Power leads pass from a switch room through a steel bulkhead into a fan chamber. Their way through must be sealed against air and damp, and no lead may touch the steel. Heights are above ground.

- The bulkhead has six holes of 53 mm in one upright line, at 1,175, 1,325, 1,475, 1,625, 1,775 and 1,925 mm, and one of 24 mm at 1,985 mm.
- The upper five large holes each pass three leads in a triangular bundle, 25 mm across. The lowest is unused and must be shut.
- The small hole passes one 5 mm cable.
- The seal lies on the switch room's face of the bulkhead, where the air reaches about 50 °C.
- Room: a frame upright stands 60 mm to one side of the holes' line, and a roof beam begins at 2,010 mm.
- 80 a year.

Seven separate grommets would have to seal on seven edges. One strip of EPDM rubber covers all the holes instead. It is 84 x 878 mm and 5 mm thick, and is glued to the bulkhead. It laps the large holes by 15.5 mm at each side and the small one by 12 mm at the top.

Its own holes are smaller than what passes them: 23 mm for the 25 mm bundles and 4.5 mm for the 5 mm cable. Round the cable the rubber stretches by about a tenth and closes on it. A bundle only presses it outward, by 1 mm at three points: the leads are 25 / 2.155 = 11.6 mm thick, so a taut line round all three measures (3 + π) x 11.6 = 71 mm, and the hole's edge 72 mm. There the seal is silicone, which fills the gussets between the three round leads and out to the rubber. Each bundle is held in the middle of its hole, with (53 - 25) / 2 = 14 mm to the steel. At 1,175 mm the strip has no hole, and so shuts the unused opening.

The part is flat and soft, so a steel-rule die cuts outline and holes in one stroke. Such a die is cheap enough for 80 a year.

The model, in OpenSCAD:

```openscad
// Left transit.

$fn = 96;

TUBE = 50;
EAVES = 2060;
WALL_TOP = EAVES - TUBE;
TRAYS = 6;
TRAY_PITCH = 150;
TRAY_FOOT = 1100;
TRAY_LEVELS = [for (k = [0 : TRAYS - 1]) TRAY_FOOT + TRAY_PITCH * (k + 0.5)];
// the transits' holes, smaller than what passes them
LEAD_GRIP = 23;
LOOP_GRIP = 4.5;
TRANSIT_W = 84;
TRANSIT_T = 5;
TRANSIT_R = 8;
TRANSIT_FOOT = 1130;
LOOP_Z = 1985;
eps = 0.01;

// Rectangular pad with rounded corners from z0 up to z1.
module block(w, h, z0, z1, r) {
    translate([0, 0, z0])
        linear_extrude(z1 - z0)
            offset(r = r)
                square([w - 2 * r, h - 2 * r], center = true);
}

// Cutter for a hole that is open at both z0 and z1.
module drill(d, z0, z1) {
    translate([0, 0, z0 - eps])
        cylinder(d = d, h = z1 - z0 + 2 * eps);
}

difference() {
    translate([0, (WALL_TOP + TRANSIT_FOOT) / 2, 0])
        block(TRANSIT_W, WALL_TOP - TRANSIT_FOOT - 2, 0, TRANSIT_T, TRANSIT_R);

    for (k = [1 : TRAYS - 1])
        translate([0, TRAY_LEVELS[k], 0])
            drill(LEAD_GRIP, 0, TRANSIT_T);

    translate([0, LOOP_Z, 0])
        drill(LOOP_GRIP, 0, TRANSIT_T);
}
```
